- Ten a year are needed.
- The arm steadies a gripper's finger frame at the top of its axle and carries one finger. Datum: the motor axis where it crosses the axle; heights z, x along the arm.
- Bearing 3 x 7 x 3 mm on the axle's end, z 17.3 to 20.3. It slides along the axle and sets no height.
- Fixed bracket under it: top at z 17, reaching 4.6 mm from the axle toward the fingers. On the wrist side it rises to z 20 from 6.5 mm outward.
- Crossbar below: top at z 14, from x 13.2 to 21.3, two M2 threads at x 16.4, y 2.4 and -2.4.
- Finger: seated at z 19, with two M2.5 screws at x 22.5 and 31.5 in 4 mm sleeves. Each sleeve's nose enters the arm by 0.8 mm and seats at z 18.2.
- Load: 20 N along the axle at x 63, y 40; the bearing then takes 53 N sideways.

The arm must step over a fixed bracket and still land on a crossbar 3 mm lower. It is one milled piece of 7075-T6, 10 mm wide. Near the axle its underside is at z 17.3, clear of the bracket by 0.3 mm; from x 5.2 it drops to the crossbar. The tail ends 4.4 mm behind the axle with rounded corners, so it swings inside the 6.5 mm where the bracket rises.

The bearing goes in from below, against 0.9 mm of metal with a 4.8 mm eye. That seat and the crossbar's seat are cut in the same set-up from below, so that the bearing stands square to the frame. A 0.5 mm lip butts against the crossbar.

Beyond x 19 the arm becomes a tongue of 8 x 5 mm. The 20 N load bends it at the first finger screw with about 808 N mm, or 48 MPa over the 4 mm of width left beside the sleeve's seat.

The part in CadQuery (millimetres):

```python
"""Upper arm."""

import cadquery as cq

M2 = 2
M25 = 2.5
M26 = 2.6
CLEAR = {M2: 2.2, M25: 2.7, M26: 2.8}  # ISO 273, fine
PAN_BORE = 3.8
PRESS = 0.01
JOURNAL_D = 3
ARM_BEARING = (JOURNAL_D, 7, 3)  # 683ZZ, static rating 130 N; it is free along the axle's end, so that the frame's other bearing, low on the axle, alone sets the fingers' height
ARM_SEAT = ARM_BEARING[1] - PRESS
ARM_W = 10
JAW_PLANE, CROSSBAR_H = 7, 14  # the crossbar's middle above the motor axis, and its height
CROSSBAR_X0 = 13.2
LIP_H = 0.5
ARM_TOP, ARM_UNDER, ARM_TAIL, ARM_NOTCH, ARM_END, ARM_CORNER, ARM_CHAMFER = 21.2, 17.3, 4.4, 5.2, 19, 2, 0.8
ARM_EYE, ARM_EYE_CHAMFER = 4.8, 0.5
ARM_HOLES, ARM_GRIP = [(16.4, 2.4), (16.4, -2.4)], 5.3
TONGUE_W, TONGUE_T, TONGUE_END, TONGUE_CORNER, TONGUE_FILLET = 8, 5, 34.5, 1, 1.6  # inside the fingers
FINGER_SCREWS = (22.5, 31.5)
SLEEVE_D = 4
SLEEVE_NOSE = 0.8
UPPER_SEAT = JAW_PLANE + CROSSBAR_H / 2
SHAFT_TOP = ARM_UNDER + ARM_BEARING[2]


def with_tongue(arm):
    """An arm's outline, drawn out into the tongue that a finger is screwed to."""
    tongue = (
        cq.Workplane(origin=(0, 0, UPPER_SEAT))
        .box(TONGUE_END, TONGUE_W, TONGUE_T, centered=(False, True, False))
        .edges("|Z and >X")
        .fillet(TONGUE_CORNER)
    )
    roots = cq.selectors.BoxSelector(
        (ARM_END - ARM_CORNER / 2, -TONGUE_W / 2 - 0.5, UPPER_SEAT),
        (ARM_END + 0.5, TONGUE_W / 2 + 0.5, UPPER_SEAT + TONGUE_T),
    )
    return arm.union(tongue).edges("|Z").edges(roots).fillet(TONGUE_FILLET)


def upper_arm_body(z, height):
    return (
        cq.Workplane(origin=(-ARM_TAIL, 0, z))
        .box(ARM_TAIL + ARM_END, ARM_W, height, centered=(False, True, False))
        .edges("|Z")
        .fillet(ARM_CORNER)
    )


arm = (
    upper_arm_body(UPPER_SEAT - LIP_H, ARM_TOP - UPPER_SEAT + LIP_H)
    .faces(">Z")
    .chamfer(ARM_CHAMFER)
    .union(with_tongue(upper_arm_body(UPPER_SEAT, TONGUE_T)))
)

notch = cq.Workplane(origin=(ARM_NOTCH - 2 * ARM_W, 0, ARM_UNDER - ARM_W)).box(
    2 * ARM_W, 2 * ARM_W, ARM_W, centered=(False, True, False)
)  # reaches over the bracket
under_tongue = cq.Workplane(origin=(CROSSBAR_X0, 0, UPPER_SEAT - LIP_H)).box(
    TONGUE_END, 2 * ARM_W, LIP_H, centered=(False, True, False)
)
bearing_seat = cq.Workplane(origin=(0, 0, SHAFT_TOP)).circle(ARM_SEAT / 2).extrude(-ARM_BEARING[2])

top = cq.Workplane("XY", origin=(0, 0, ARM_TOP))
tongue_top = cq.Workplane("XY", origin=(0, 0, UPPER_SEAT + TONGUE_T))

result = (
    arm.cut(notch)
    .cut(under_tongue)
    .copyWorkplane(top)
    .pushPoints([(0, 0)])
    .cskHole(ARM_EYE, ARM_EYE + 2 * ARM_EYE_CHAMFER, 90)
    .cut(bearing_seat)
    .copyWorkplane(top)
    .pushPoints(ARM_HOLES)
    .cboreHole(CLEAR[M2], PAN_BORE, ARM_TOP - UPPER_SEAT - ARM_GRIP)
    .copyWorkplane(tongue_top)
    .pushPoints([(x, 0) for x in FINGER_SCREWS])
    .cboreHole(M25, SLEEVE_D, SLEEVE_NOSE)
)
```
